Between a motor's rotor and its rear bearing, this part keeps 2.4 mm of distance, passes on up to 5.8 N of spring force, and guides the rotor's 7.62 mm toothed end into a 7.7 mm toothed stator bore during assembly. From the rotor's end face, the shaft tapers from 2.98 to 2 mm over the first 0.7 mm and then runs on as a 2 mm journal; a fixed spigot with a 6 mm bore begins at 1.4 mm, and the bearing at 2.4 mm has a 3.2 mm inner ring and shields sunk 0.2 mm. It turns with the shaft next to a magnetised rotor, so it mustn't carry flux, and 3,000 are made a year.

Brass C360 carries no flux and turns quickly, so the piece comes from bar on a lathe.

Two diameters do the two jobs. A flange 7.60 mm across and 0.5 mm thick lies on the rotor, just under its size, and a 0.3 mm chamfer on its edge makes the cone that finds the stator bore before the teeth get there. It ends 0.9 mm short of the fixed spigot.

From there a 4.4 mm body runs inside the spigot's 6 mm bore and reaches the bearing's inner ring at 2.4 mm. It is wider than that ring, but the shields are sunk and stay clear.

The bore is 2.02 mm H7, with 0.02 mm for bonding on the journal. A recess 3.1 mm across and 1 mm deep clears the shaft's taper, so the flange sits flat on the rotor.

The part in build123d (millimetres):

```python
"""Spacer. The cone on its flange leads the rotor's teeth into the stator bore."""

from build123d import *

EDGE_BREAK = 0.2
LEAD_IN = 0.3
BORE = 7.7
BOND = 0.02  # play of a bonded round seat
REAR_BEARING = (2, 6, 2.5, 3.2, 4.9)  # MR62ZZ
AIR_GAP = 0.04
ROTOR_D = BORE - 2 * AIR_GAP
SPACER_D, SPACER_L, SPACER_FLANGE, SPACER_RECESS, SPACER_RECESS_L = 4.4, 2.4, 0.5, 3.1, 1
UP = (Align.CENTER, Align.CENTER, Align.MIN)

with BuildPart() as spacer:
    Cylinder((ROTOR_D - BOND) / 2, SPACER_FLANGE, align=UP)
    chamfer(spacer.edges().group_by(Axis.Z)[-1], LEAD_IN)
    Cylinder(SPACER_D / 2, SPACER_L, align=UP)
    chamfer(spacer.edges().group_by(Axis.Z)[-1], EDGE_BREAK)
    Cylinder((REAR_BEARING[0] + BOND) / 2, SPACER_L, align=UP, mode=Mode.SUBTRACT)  # H7
    Cylinder(SPACER_RECESS / 2, SPACER_RECESS_L, align=UP, mode=Mode.SUBTRACT)  # clears the shaft's cone

result = spacer.part
```
